Each robot joint ends in a round driver board that needs a protective cap. Datum: board centre, on the face that is covered; x points to the sockets.
- Board: 54 mm in diameter, 1.6 mm thick. M2 threads in aluminium lie behind it at y ±24, whole from 0.8 mm under the board; the screws are 10 mm long and also clamp the board.
- Sockets: plugs sit near x 21, 3.2 mm above the board, and are pushed in by finger from the edge.
- A 4 mm lead, a loose bundle of cores in a braided sleeve, runs from x −18, where it is soldered at y ±2.3, to a hole in the board's centre. There it twists up to 150 degrees each way. The twist must not reach the solder.
- 720 a year. Out of sight, under other covers.

The lead decides the inside of this cap. Two ribs, 1 mm thick and 3 mm apart, hang from the roof between x −11.2 and −6.8. They stand between the lead's solder joints and the hole, where the twist has to stop. A gap of 4 mm would be as wide as the lead, which could turn between them. At 3 mm the ribs press the loose bundle flat by 1 mm and hold it. The fitter pinches the lead flat there before the cap goes on.

Ribs, posts and sunk screw heads in one thin shell suit sintered PA12, which needs no mould and insulates. It stays unpainted. Roof and rim are 1 mm thick. The cap is 7.4 mm high, which leaves 6.4 mm over the board, while the lead's top lies at 5.2, and at about 5.6 where the ribs press it into a taller oval.

Everything beyond x 15 is cut away, so that a finger can reach the plugs. Two posts of 5.6 mm stand on the board at the screws. The heads clamp 5 mm of post, and 3.4 mm of screw remains behind the board. Its first 0.8 mm lies before the whole thread, so 2.6 mm holds: 1.3 diameters, enough in aluminium for so light a cap.

The part in build123d (millimetres):

```python
"""Joint cap 54."""

import math
from dataclasses import dataclass
from build123d import *

CLEAR = {2: 2.4, 3: 3.4, 4: 4.5, 5: 5.5, 6: 6.6, 8: 9}


@dataclass(frozen=True)
class Module:
    """One size of hollow joint. Its output face is z = 0, and all but the pilot lies behind it."""
    d: int
    screw: int
    circle: int  # bolt circle of the case
    out_circle: int
    pilot: int
    hub: int  # width of the link on the output
    bearing: int  # lengths along the axis, from the output backward
    gear: int
    motor: int
    tail: int
    stator: int
    rotor: int
    journal: int
    seat: int
    ball: str
    bore: int
    nose: int
    bay: int
    board: int
    mounts: tuple
    outs: tuple
    sides: tuple  # angles of the tapped holes for the covers
    offset: int  # of the output face from the limb's centre line, in a cross joint
    cable: int
    watts: int
    rated: int
    peak: int
    brake: float  # Nm at the rotor: it holds the rated load, and slips below the peak or to a firm push on the hand
    tooth: float  # module of the gears
    room: int  # bore of the fixed ring round the output ring
    cheek: float  # of the planet carrier
    sun_seat: int
    brake_screw: int
    gear_grams: tuple  # of sun, fixed ring, carrier and output ring

    @property
    def brake_length(self):
        return self.tail - ENCODER_ROOM

    @property
    def brake_z(self):
        return self.mount_z - self.brake_length

    @property
    def gear_z(self):
        return -self.bearing - self.gear

    @property
    def motor_z(self):
        return self.gear_z - self.motor

    @property
    def mount_z(self):
        return self.motor_z - BELL_FLANGE

    @property
    def board_z(self):
        return self.mount_z - self.tail


BELL_FLANGE = 5
ENCODER_ROOM = 6
CAP_HEIGHT = 7.4
CAP_POST = 5
MIDDLE = Module(d=70, screw=3, circle=62, out_circle=32, pilot=20, hub=40, bearing=11, gear=15, motor=17, tail=13, stator=50, rotor=30, journal=17, seat=23,
                ball="6703", bore=10, nose=55, bay=42, board=54, mounts=(35, 90, 145), outs=(30, 90, 150), sides=(67.5, 135), offset=27, cable=4, watts=120, rated=25, peak=50,
                brake=0.3, tooth=0.65, room=55, cheek=1.5, sun_seat=15, brake_screw=10, gear_grams=(8, 150, 88, 63))


def up(points, z):
    return [Pos(x, y, z) for x, y in points]


def polar(d, angles):
    return [(d / 2 * math.cos(math.radians(a)), d / 2 * math.sin(math.radians(a))) for a in angles]


def outline(points):
    """A face in XY through corners (x, y) or (x, y, radius)."""
    edges, ends = [], []
    for before, corner, after in zip((points[-1], *points), points, (*points[1:], points[0])):
        at = Vector(corner[:2])
        a, b = (Vector(before[:2]) - at).normalized(), (Vector(after[:2]) - at).normalized()
        half, radius = math.radians(a.get_angle(b)) / 2, corner[2] if len(corner) > 2 else 0
        ends.append((at + a * radius / math.tan(half), at + b * radius / math.tan(half)))
        if radius:
            edges.append(Edge.make_three_point_arc(ends[-1][0], at + (a + b).normalized() * radius * (1 / math.sin(half) - 1), ends[-1][1]))
    return facing_up(edges + [Edge.make_line(a[1], b[0]) for a, b in zip(ends, (*ends[1:], ends[0]))])


def facing_up(edges):
    face = Face(Wire(edges))
    return face if face.normal_at().Z > 0 else -face


def block(x=(-600, 600), y=(-600, 600), z=(-600, 1800)):
    return Solid.make_box(*(abs(b - a) for a, b in (x, y, z)), Plane((min(x), min(y), min(z))))


def rod(at, d, start, end):
    """A cylinder along the Z of a site."""
    return at * Solid.make_cylinder(d / 2, abs(end - start), Plane((0, 0, min(start, end))))


def chamfered(profile):
    """Corners (r, z) or (r, z, chamfer), with the chamfers worked out."""
    points = []
    for before, corner, after in zip((profile[-1], *profile), profile, (*profile[1:], profile[0])):
        at = Vector(corner[:2])
        points += [at + (Vector(p[:2]) - at).normalized() * corner[2] for p in (before, after)] if len(corner) > 2 else [at]
    return [(p.X, p.Y) for p in points]


def turned(profile):
    return Solid.revolve(Plane.XZ * outline(chamfered(profile)), 360, Axis.Z)


def cut(*solids):
    add(list(solids), mode=Mode.SUBTRACT)


def drill(sites, d, depth):
    cut(*(rod(at, d, 0, -depth) for at in sites))


def board_holes(j):
    return polar(j.board - 6, (90, -90))


j = MIDDLE

posts = up(board_holes(j), CAP_HEIGHT)
with BuildPart() as cap:
    add(turned([(0, CAP_HEIGHT), (j.board / 2, CAP_HEIGHT, 0.5), (j.board / 2, 0), (j.board / 2 - 1, 0), (j.board / 2 - 1, CAP_HEIGHT - 1), (0, CAP_HEIGHT - 1)]))
    cut(block((j.board / 2 - 12, j.board)))  # open over the sockets, for a finger
    add([rod(at, 5.6, 0, -CAP_HEIGHT) for at in posts])
    add([block((-2.8 * j.cable, -1.7 * j.cable), (way * (j.cable - 1) / 2, way * (j.cable + 1) / 2), (1.9, CAP_HEIGHT)) for way in (1, -1)])  # 1 mm closer than the lead is wide, these grip it and keep its twist off its solder joints
    drill(posts, CLEAR[2], CAP_HEIGHT)
    drill(posts, 4.2, CAP_HEIGHT - CAP_POST)
    cut(*(block((-2.1, 2.1), (y, 2 * y), (CAP_POST, CAP_HEIGHT)) for _, y in board_holes(j)))

result = cap.part
```
